Please design the ring that carries the magnets of a drone's outer-rotor motor and closes their magnetic path. 1,200 a year.

Datum: the underside of the bell's rim, which is 106 mm across; depths go down. The bell's aluminium spigot, 103.1 mm across with a 1.5 mm wall, reaches 7 mm down, and the ring is held by it alone. The magnets are a bonded-in set with 42 poles, 103 mm outside and 16 mm high, from 7 to 23 mm. The fixed coils reach down to 26.5 mm, and the housing's top is at 42.

Peak torque is 5 N m, down to -10 °C, at up to 4,400 rpm. The ring is exposed to spray mist.

The magnetic path needs iron, so the ring is mild steel, turned on the end of a tube and parted off. It matches the rim at 106 mm outside, with a 103 mm bore, which leaves a 1.5 mm wall. The poles are 7.7 mm wide; with 0.7 T in the gap the steel carries 0.7 x 3.85 / 1.5 = 1.8 T. That is near saturation, and the least I would use.

The same bore grips the spigot with 0.1 mm of interference. At worst 0.07 remains after tolerances, and 0.034 at -10 °C, since aluminium shrinks more. Two 1.5 mm walls then press with about 0.5 MPa, which at a friction of 0.12 holds 6.6 N m.

The ring is 29 mm high, so it also shields the coils' lower ends. No flux runs there, so the last 5 mm are opened to 104.4 mm, which leaves 0.8 mm of steel. Outside it is painted, and so are the lower edge and the last 6 mm inside, where spray mist would rust bare steel and creep under the magnets. The upper 23 mm of the bore stay bare for the spigot and the glue.

The part in FreeCAD (millimetres):

```python
"""Rotor ring. The steel return path behind the magnets.

z = 0 is its lower end, 29 below the bell's rim, and z runs up. STATOR_Z (the magnets' lower end) and RING_Z (the ring's) are heights above the housing's top.
"""

import FreeCAD as App
import Part
from FreeCAD import Vector

LEAD_IN = 0.4
STATOR_Z = 19
RING_D, RING_BORE, RING_Z, RING_H = 106, 103, 13, 29
RING_SKIRT = (104.4, 5)  # bore and height of the thin edge under the magnets


def turned(profile):
    """A body of revolution about z from corners (radius, height)."""
    points = [Vector(r, 0, z) for r, z in profile]
    face = Part.Face(Part.makePolygon(points + points[:1]))
    return face.revolve(Vector(0, 0, 0), Vector(0, 0, 1), 360)


inside, outside, skirt = RING_BORE / 2, RING_D / 2, RING_SKIRT[0] / 2
result = turned([(skirt, 0), (outside - LEAD_IN, 0), (outside, LEAD_IN), (outside, RING_H), (inside, RING_H), (inside, STATOR_Z - RING_Z), (skirt, RING_SKIRT[1])])
Part.show(result)
```
